Please design the fixed axle that keeps a hand-turned magnet wheel in place and holds its friction spring compressed. Zero is the bottom of an 8 mm pilot hole in the aluminium base; below it an M5 thread runs 7.5 mm to the underside, where nothing may stick out.

Going up from zero: the wheel's hub lies from 3 to 6 mm, with an 8 mm bore, then a 0.5 mm shim. On the shim stands a spring, 12 mm outside and 10 mm inside, 11 mm free, 2.2 N/mm. It should press with 9 N, rising to about 10 N when someone leans on the rim. Spring and shim lie in a 14.4 mm recess that turns with the wheel. A fixed ceiling is at 16.5 mm.

Strong magnets sit close by, and the air is damp. Access is from above only. 20 a year.

The spring force should not depend on how hard the fitter tightens, so this is a shoulder screw. The shoulder is 13.5 mm long: 3 mm of pilot, 3 mm of hub, 0.5 mm of shim and 7 mm of spring. The spring is then compressed by 4 mm and gives 8.8 N.

Free-cutting brass is non-magnetic, doesn't rust and turns easily. Thread, shoulder and head are cut in one chucking, so they share an axis.

The shoulder is 7.92 mm, a running fit in the 8 mm hub. The head is 13.5 mm across, to cover the spring and still clear the recess by 0.45 mm a side. At 2 mm thick it ends 1 mm under the ceiling.

The M5 thread is 7 mm long overall and ends 0.5 mm inside the base. At 7.5 mm it would end flush and leave nothing for tolerance: at ±0.2 mm on its length, the tip could stick out by 0.2 mm. At 7 mm it stays at least 0.3 mm inside. A relief of 3.8 × 1.5 mm lets the shoulder seat. A screwdriver slot, 1.5 mm wide, serves from above. Nothing in the screw's shape locks it, and the wheel, turned anticlockwise, drags on the head through the spring and can work it loose. So the thread gets medium-strength threadlocker, which cures for a day before the wheel is turned.

CAD program (OpenSCAD, mm):

```openscad
// Pivot.

$fn = 96;

eps = 0.01;

lead_in = 0.4;  // chamfer round the top of the head
holder_bore_d = 8;
hub_t = 3;
pilot_depth = 3;
shim_t = 0.5;
spring_l = 7;
shoulder_d = holder_bore_d - 0.08;
shoulder_lead_in = 0.8;
shoulder_l = pilot_depth + hub_t + shim_t + spring_l;
pivot_head_d = 13.5;
pivot_head_t = 2;
pivot_thread_d = 5;  // fitted with medium-strength threadlocker
pivot_thread_l = 7;  // overall; ends 0.5 inside the base
relief_d = 3.8;
relief_w = 1.5;
slot_w = 1.5;
slot_depth = 1;

top = shoulder_l + pivot_head_t;
thread_r = pivot_thread_d / 2;
tip_chamfer = (pivot_thread_d - relief_d) / 2;

module pivot() {
    difference() {
        rotate_extrude()
            polygon([
                [0, -pivot_thread_l],
                [thread_r - tip_chamfer, -pivot_thread_l],
                [thread_r, tip_chamfer - pivot_thread_l],
                [thread_r, -relief_w],
                [relief_d / 2, -relief_w],
                [relief_d / 2, 0],
                [shoulder_d / 2 - shoulder_lead_in, 0],
                [shoulder_d / 2, shoulder_lead_in],
                [shoulder_d / 2, shoulder_l],
                [pivot_head_d / 2, shoulder_l],
                [pivot_head_d / 2, top - lead_in],
                [pivot_head_d / 2 - lead_in, top],
                [0, top]
            ]);

        // Screwdriver slot
        translate([-pivot_head_d, -slot_w / 2, top - slot_depth])
            cube([2 * pivot_head_d, slot_w, slot_depth + eps]);
    }
}

pivot();
```
